On an underwater vehicle's frame, an M12 screw passes crosswise through a 60 mm rail and pulls the next beam against its far side. We need a piece under the screw's washer that spreads the load over the rail's face.

Datum: the screw's axis on that face. The washer is 24 mm across and 2.5 mm thick. The rail is hollow behind a 2.5 mm skin. It has two lengthwise slots, 8.2 mm wide, 15 mm either side of the axis, which take M6 nuts anywhere along them. The face is 60 mm high and free for 100 mm each way along the rail. The screw is tightened to 17 kN and is 90 mm long. It must keep at least 18 mm in the beam after the rail, the washer and your piece.

The piece must not turn or creep. It lives in fresh and sea water. We need 20 a year.

The washer alone would press on the narrow land between the slots, over a thin skin. The plate is 50 mm wide, so it bridges both slots and also bears on the lands outside them. Under the washer 17 kN makes 17,000 / 320 mm² = 53 MPa, which 6061-T6 bears easily.

At 6 mm thick it leaves 90 − 60 − 2.5 − 6 = 21.5 mm of screw in the beam.

Four M6 screws in the slots stop it turning. They sit 52 mm either side of the M12, well clear of its washer, and a length of 130 mm leaves 13 mm from their centres to the ends.

It is a flat outline with five plain holes and 5 mm corners, so the laser cuts all of it. It is anodised black against the water.

The model, in CadQuery:

```python
"""Joint plate."""

import cadquery as cq

CLEAR = {3: 3.4, 4: 4.5, 5: 5.5, 6: 6.6, 8: 9, 10: 11, 12: 13, 20: 22}  # clearance holes
SLOT_OFF = 15
PLATE_T = 6
JOINT_PLATE, JOINT_SCREW = (130, 50), 52

result = (
    cq.Workplane("XY")
    .box(*JOINT_PLATE, PLATE_T, centered=(True, True, False))
    .edges("|Z")
    .fillet(5)
    .faces(">Z")
    .workplane(origin=(0, 0, PLATE_T))
    .hole(CLEAR[12])
    .faces(">Z")
    .workplane(origin=(0, 0, PLATE_T))
    .rarray(2 * JOINT_SCREW, 2 * SLOT_OFF, 2, 2)
    .hole(CLEAR[6])
)
```
